Seven steel plates split the arc in a switch pole. A cheek on each side must hold them as one stack that can be handled and hung in the case. Positions are sideways and up from the blades' shaft.

- Plates: 1.5 mm thick, upright, at 15 to 36 mm sideways in steps of 3.5 mm.
- Each has a tenon 14 mm high that stands out 1.5 mm. The tenons' lower ends lie on a 72 mm radius round the shaft.
- The case offers 3 mm pegs at (18, 90) and (33, 87).
- Between the plates' shoulders and the case wall there is 1.7 mm.
- The chamber's roof is at height 97.
- The cheek must not conduct, even after repeated arcs, and must grip the plates without other fasteners.

48,000 are used a year.

The cheek is a flat piece with slots and holes, so a compound tool with hardened punches and die can cut it from sheet in one stroke, and 48,000 a year pay for that tool. A steel-rule die would be cheaper, but it can't cut slots as narrow as these, nor hold their length closely enough to grip the tenons. Vulcanised fibre insulates, and under an arc it gives off gas that helps to cool it. It also yields enough to grip a steel tenon.

The sheet is 1.5 mm thick. The tenons end flush with it, and 0.2 mm remains to the wall. Seven slots, each 1.5 mm wide, leave webs of 2 mm. They are 13.9 mm long for tenons of 14 mm, and this slight press holds the stack together until it is in the case.

The slots step down along the 72 mm radius, and the lower edge slopes with them. The cheek keeps 3.5 mm beside the outer slots' centre lines. Its top at height 95 clears the roof by 2 mm. Two 3.2 mm holes drop over the pegs, which fixes the stack's place and angle.

The part in build123d (millimetres):

```python
"""Chute cheek."""

import math
from build123d import *

PLAY = 0.2
BLADE_R = 68
ARC_OFFSETS = [15 + 3.5 * k for k in range(7)]  # the upright plates' places, sideways from the shaft
ARC_NOTCH_R = BLADE_R + 4
ARC_TENON = (72, 86)
ARC_T = 1.5
ARC_PLACES = [(d, math.sqrt(ARC_NOTCH_R**2 - d**2) - ARC_NOTCH_R) for d in ARC_OFFSETS]  # stepped down along the blades' sweep
CHEEK_X, CHEEK_RIM, CHEEK_TOP, CHUTE_PEG, CHUTE_PEGS = (17.8, 19.3), 3.5, 95, 3, [(18, 90), (33, 87)]
SIDE = Plane((0, 0, 0), x_dir=(0, -1, 0), z_dir=(-1, 0, 0))
ADD, CUT = Mode.ADD, Mode.SUBTRACT


def span(middle, width):
    return middle - width / 2, middle + width / 2


def inset(ends, by):
    return ends[0] + by, ends[1] - by


def rect(u, v, r=0):
    """A rectangle between the ends u and v, with corners of radius r."""
    with BuildSketch() as sketch:
        with Locations((sum(u) / 2, sum(v) / 2)):
            Rectangle(abs(u[1] - u[0]), abs(v[1] - v[0]))
        if r:
            fillet(sketch.vertices(), r)
    return sketch.sketch


def discs(dia, *centres):
    with BuildSketch() as sketch:
        with Locations(*(centres or [(0, 0)])):
            Circle(dia / 2)
    return sketch.sketch


def outline(*corners):
    """A polygon; a third number rounds its corner."""
    area = sum(a[0] * b[1] - a[1] * b[0] for a, b in zip(corners, corners[1:] + corners[:1]))
    with BuildSketch() as sketch:
        Polygon(*[c[:2] for c in (corners if area > 0 else corners[::-1])], align=None)
        for u, v, r in (c for c in corners if len(c) == 3):
            fillet(sketch.vertices().sort_by_distance((u, v, 0))[0], r)
    return sketch.sketch


def prism(plane, sketch, start, end, mode, draft):
    """Extrudes a sketch, or a list of them, between two offsets of the plane. With draft it narrows toward the end."""
    first, way, solids = plane.offset(start), plane.z_dir * (end - start), []
    for face in (f for one in (sketch if isinstance(sketch, list) else [sketch]) for f in one.faces()):
        solid = Solid.extrude(first * face, way)
        sides = [f for f in solid.faces() if abs(f.normal_at().dot(plane.z_dir)) < 0.5]
        solids.append(solid.draft(sides, Plane(first.origin, z_dir=way), draft) if draft else solid)
    add(solids, mode=mode)


def along_x(sketch, start, end, mode=ADD, draft=0):
    prism(SIDE, sketch, -start, -end, mode, draft)


thick, (near, far) = CHEEK_X[1] - CHEEK_X[0], inset((ARC_OFFSETS[0], ARC_OFFSETS[-1]), -CHEEK_RIM)
high, low = (ARC_TENON[0] + ARC_PLACES[k][1] - CHEEK_RIM for k in (0, -1))
with BuildPart() as cheek:
    along_x(outline((near, high, 2), (far, low - 1, 2), (far, CHEEK_TOP, 2), (near, CHEEK_TOP, 2)), 0, thick)
    along_x([*[Pos(*place) * rect(span(0, ARC_T), inset(ARC_TENON, PLAY / 4)) for place in ARC_PLACES], discs(CHUTE_PEG + PLAY, *CHUTE_PEGS)], 0, thick, CUT)

result = cheek.part
```
